- The part joins the thin floor of a pressed steel can to two studs, by which a wastegate actuator is mounted.
- Datum: the can's axis and the underside of its floor.
- Above: a 1 mm steel floor, flat over 37 mm diameter, with a 17 mm hole in the middle. It must lie flat on this part and be joined to it for good.
- Studs: M6 weld studs pointing down, 13 mm either side of the axis, with 90 degree countersunk heads 9.6 mm across and 2 mm high.
- Below: a flat sheet, clamped against this part, with drain holes that begin 21 mm from the axis and must stay open.
- A 6 mm rod passes down the axis and leans 3 degrees about a point 4 mm above the datum. Air flows past it.
- Loads along the axis: 450 N down, 300 N up.
- 50,000 a year; 160 °C and salt spray.

Both the floor and the studs are to be welded, so I take mild steel S235. The stud heads have to vanish under the floor. At 3 mm thickness a countersink 10.2 mm across is 2 mm deep and still leaves 1 mm of straight hole under it.

The outside diameter is 42 mm, the most that leaves the drain holes open, so the floor is backed right across its flat. The rod's hole is 10 mm, which clears the leaning rod and leaves a ring of air round it.

With stud holes of 6.2 mm, the webs to the rod's hole and to the rim are both 4.9 mm. That is over one and a half thicknesses, so one compound die can pierce and blank the ring flat. The countersinks are cut afterwards. Zinc would spoil the welds, so plating waits until the ring is on the can.

The model, in FreeCAD:

```python
"""Base ring, with its underside at Z = 0. The brief's datum, the underside of the can's floor, is its top face at Z = RING_T."""

import FreeCAD as App
import Part
from FreeCAD import Vector

ROD_HOLE = 10  # lets the rod lean and the air flow past it
RING_D, RING_T = 42, 3
STUD_SPAN = 26
SINK_D = 10.2
SINK_HOLE = 6.2
STUDS = [(side * STUD_SPAN / 2, 0) for side in (-1, 1)]

ring = Part.makeCylinder(RING_D / 2, RING_T)
ring = ring.cut(Part.makeCylinder(ROD_HOLE / 2, RING_T))

sink_depth = SINK_D / 2  # a 90 degree cone is as deep as its radius
for x, y in STUDS:
    hole = Part.makeCylinder(SINK_HOLE / 2, RING_T + 2, Vector(x, y, -1))
    sink = Part.makeCone(0, SINK_D / 2, sink_depth, Vector(x, y, RING_T - sink_depth))
    ring = ring.cut(hole).cut(sink)

result = ring
Part.show(result)
```
